- Clamps one ear of a graphite valve disk to its lifting rod, inside a vapour nozzle; removed for each refill.
- Datum: the ear's top face, on the rod's axis.
- Rod: a molybdenum M2 thread that stands 4 mm above the datum. The ear's hole is 2.1 mm and the ear is 5.2 mm wide.
- Surroundings: a groove with walls 3 mm to either side of the axis and a rounded end 2.7 mm outward. It is open toward the front, where the driver comes in.
- Load: 12 N of pull while the valve is shut.
- Exposure: antimony, tellurium and zinc vapour at up to 1000 °C. The rod's thread should be shielded from it.
- 80 a year are fitted; spares are extra.

A metal nut on a metal thread tends to seize after weeks at up to 1000 °C in vacuum, and this joint opens at each refill. Graphite doesn't weld itself to molybdenum threads, and it stands the vapour as the disk does. The load allows it: 12 N on the annulus under the nut is about 1 MPa.

The nut is turned from rod, 4.5 mm across. That leaves 0.45 mm at the groove's rounded end and 0.75 mm at its sides. There is no room for a spanner, so it has a driver slot across the top, 0.6 mm wide and 1 mm deep.

It is 6 mm high and tapped M2 right through. The rod's tip then ends 2 mm below the top, so the whole thread is covered and the driver can't touch it. The 1.25 mm wall round the thread suits brittle graphite, and the edges are broken by 0.2 mm.

CAD program (CadQuery, mm):

```python
"""Disk nut."""

import cadquery as cq

SLOT_W = 0.6
SLOT_DEPTH = 1
CAP_NUT_D = 4.5
CAP_NUT_H = 6
HEAD_D = 9

nut = (
    cq.Workplane("XY")
    .circle(CAP_NUT_D / 2)
    .extrude(CAP_NUT_H)
    .faces("<Z or >Z")
    .edges()
    .chamfer(0.2)
    .faces(">Z")
    .workplane()
    .hole(2)
)

driver_slot = (
    cq.Workplane("XY", origin=(0, 0, CAP_NUT_H - SLOT_DEPTH))
    .rect(HEAD_D, SLOT_W)
    .extrude(SLOT_DEPTH)
)

result = nut.cut(driver_slot)
```
